- Front piece of an optical port: leads a 2.5 mm plug ferrule in, retains the ceramic sleeve that grips it, and carries the dust cap. It must come off from the front so a worn sleeve can be changed.
- Datum, mm: the shoulder it is tightened against, z forwards.
- Behind: a male M5 x 0.5 thread, ending at z 6.5.
- Ceramic split sleeve: 3.2 across, 11.4 long, its rear end at z 3.8; needs slight freedom.
- Soft seal: grips an 8 mm barrel from z 2.4 to 7.4.
- Cap: M8 x 0.75, closing to z 7.2.
- Plug bodies slide over the front 5 mm, which may be 4.5 across at most.
- Many pluggings a day, by hand. 30,000 a year.

Threads, concentric bores and daily rubbing call for a turned metal piece. I use free-cutting brass C360 from round bar, nickel plated against wear and tarnish, with the bores cut in one chucking.

The barrel is 8 mm across to z 11, so the cap finds 3.8 mm of thread. Two flats, 7 mm apart from z 8 on, give a spanner hold ahead of the seal.

The snout is 4.3 mm across and ends at z 16. Inside, a 3.35 mm bore lets the split sleeve spring open, and a lip 0.6 mm thick with a 2.6 mm hole keeps it in when a plug is withdrawn. The sleeve has 0.2 mm of float along the axis. The bore leaves a snout wall of 0.47 mm, thin but guarded by the cap when closed. A 0.3 mm chamfer guides the ferrule.

The part in FreeCAD (millimetres):

```python
"""Port nose."""

import FreeCAD as App
import Part
from FreeCAD import Vector

THREAD_D = 8
BARREL_L = 11
SNOUT_D, PORT_L, LIP, FERRULE_D, FERRULE_PLAY = 4.3, 16, 0.6, 2.5, 0.1  # enters the body of an SC, FC or ST plug; its 2.5 ferrule passes the lip with play, and the split sleeve inside holds it by friction
FLATS_AF, FLATS_FROM = 7, 8
SPLIT_D = 3.2
SPLIT_PLAY = 0.15
SCREW_IN_D = 5
SCREW_IN_PITCH = 0.5
TAP_L = 7.3
TAP_DRILL_L = 8.1

# Tightened well beyond the cap's torque; a 7 mm spanner on its flats takes it out from outside, to change the split sleeve
nose = Part.makeCylinder(THREAD_D / 2, BARREL_L)
nose = nose.makeChamfer(0.5, [e for e in nose.Edges if isinstance(e.Curve, Part.Circle)])
nose.rotate(Vector(0, 0, 0), Vector(0, 0, 1), 90)  # the seam runs into a flat, so the top chamfer stays in two faces
flats = [
    Part.makeBox(THREAD_D, 2, BARREL_L, Vector(-THREAD_D / 2, y, FLATS_FROM))
    for y in (-FLATS_AF / 2 - 2, FLATS_AF / 2)
]
snout = Part.makeCylinder(SNOUT_D / 2, PORT_L)
snout = snout.makeChamfer(0.2, [e for e in snout.Edges if e.BoundBox.ZMin > PORT_L / 2])
nose = nose.cut(flats).fuse(snout)
for d, depth in ((SCREW_IN_D, TAP_L), (SCREW_IN_D - SCREW_IN_PITCH, TAP_DRILL_L), (SPLIT_D + SPLIT_PLAY, PORT_L - LIP), (FERRULE_D + FERRULE_PLAY, PORT_L)):
    nose = nose.cut(Part.makeCylinder(d / 2, depth))
bore_r = (FERRULE_D + FERRULE_PLAY) / 2
nose = nose.cut(Part.makeCone(bore_r, bore_r + 0.3, 0.3, Vector(0, 0, PORT_L - 0.3)))  # leads the ferrule in

result = nose
Part.show(result)
```
